If its control fails, the elbow of a welding arm can run past its travel. A lug on the moving side then strikes a pin that stands in the arm. Heights are from the mouth of the pin's hole.

- Hole: 16 mm H7, 36 mm deep, in a ductile iron casting. A 6 mm hole behind it admits a drift.
- The lug meets the pin between 41 and 54 mm height, from either side.
- A urethane sleeve, 15.5 mm bore and 13 mm long, is stretched over the pin there.
- The slot round the pin lets it lean by 34° each way.
- One blow brings 160 J. The casting must survive, and the pin is then renewed.
- 3,000 a year, plus spares.

An elastic pin of this size could store only a small part of 160 J, so the pin is meant to bend for good. That asks for a steel that is strong and still ductile: 42CrMo4 bar, bought quenched and tempered, with about 750 MPa yield.

At 15.9 mm diameter the full plastic moment is 750 × 15.9³ / 6 = 500 N m. Over 34° (0.59 rad) this takes up about 300 J, nearly twice the blow.

The pin is 90 mm long: 36 mm in the hole and 54 mm standing free, level with the lug's far contact edge. Its seat is 16.03 mm for a press fit. That diameter runs on 8 mm past the mouth, so the step lies away from the place that bends most. Chamfers of 1 mm start it in the hole.

Plain turning makes it, and no heat treatment follows.

CAD program (build123d, mm):

```python
"""J3 stop pin."""

import math
from collections import namedtuple
from build123d import *

ARM_LENGTH = 790
EDGE_BREAK = 0.3
SIDES = {"+X": (1, 0, 0), "-X": (-1, 0, 0), "+Y": (0, 1, 0), "-Y": (0, -1, 0), "+Z": (0, 0, 1), "-Z": (0, 0, -1)}
ORIGIN = (0, 0, 0)


def way(side):
    return Vector(SIDES[side] if isinstance(side, str) else side).normalized()


def facing(up, at=ORIGIN, x=None):
    """The plane at a point that looks along a side or a vector."""
    z = way(up)
    x = way(x or ("+Y" if abs(z.X) > 0.9 else "+X"))
    return Plane(at, x_dir=x - z * x.dot(z), z_dir=z)


def stand(up, at=ORIGIN, x=None):
    """The place of a piece whose own z points along up."""
    return facing(up, at, x).location


def point(frame, *at):
    return tuple((frame * Pos(*at)).position)


def polar(radius, angle):
    return radius * math.cos(math.radians(angle)), radius * math.sin(math.radians(angle))


def circle_of(up, centre, radius, angles):
    return [point(stand(up, centre), *polar(radius, a), 0) for a in angles]


def rod(d, length, at=ORIGIN, up="+Z"):
    return Solid.make_cylinder(d / 2, length, facing(up, at))


Turned = namedtuple("Turned", "outside bore edge threads", defaults=((), EDGE_BREAK, ()))


def steps(start, *lands):
    """A stepped profile from its low end and the (diameter, far end) of each land."""
    ends = [start, *(z for _, z in lands)]
    return [p for (d, _), z0, z1 in zip(lands, ends, ends[1:]) for p in ((d, z0), (d, z1))]


def broken(profile, edge, inside=False):
    """The profile with a chamfer on each square outside corner."""
    sign, out = -1 if inside else 1, []
    line = [(profile[0][0] - sign * 9, profile[0][1]), *profile, (profile[-1][0] - sign * 9, profile[-1][1])]
    for (d0, z0), (d, z), (d1, z1) in zip(line, line[1:], line[2:]):
        if z0 == z and d1 == d and sign * (d - d0) > 2 * edge > 0:
            out += [(d - sign * 2 * edge, z), (d, z + edge)]
        elif z1 == z and d0 == d and sign * (d - d1) > 2 * edge > 0:
            out += [(d, z - edge), (d - sign * 2 * edge, z)]
        else:
            out.append((d, z))
    return out


J3_STOP_R = 100
PIN_PRESS = 0.03
STOP_PIN = {"J1": 24, "J2": 22, "J3": 16}
J3_PIN_ANGLE = 197
J3_PIN_TIP = -84
J3_PIN_AT = circle_of("-Y", (ARM_LENGTH, -138, 0), J3_STOP_R, [J3_PIN_ANGLE])[0]
J3_PIN_SEAT, J3_PIN_FREE = 36, J3_PIN_TIP - J3_PIN_AT[1]
J3_STOP_PIN = Turned(steps(-J3_PIN_SEAT, (STOP_PIN["J3"] + PIN_PRESS, 8)) + steps(10, (STOP_PIN["J3"] - 0.1, J3_PIN_FREE)), edge=1)
shape = J3_STOP_PIN

bore = broken(shape.bore, shape.edge, True) if shape.bore else [(0, shape.outside[0][1]), (0, shape.outside[-1][1])]
with BuildPart() as blank:
    with BuildSketch(Plane.XZ):
        Polygon(*[(d / 2, z) for d, z in broken(shape.outside, shape.edge) + bore[::-1]], align=None)
    revolve(axis=Axis.Z)
    for d, _, start, end, male in shape.threads:
        if not male:
            add(rod(d, abs(end - start), (0, 0, min(start, end))), mode=Mode.SUBTRACT)

result = blank.part
```
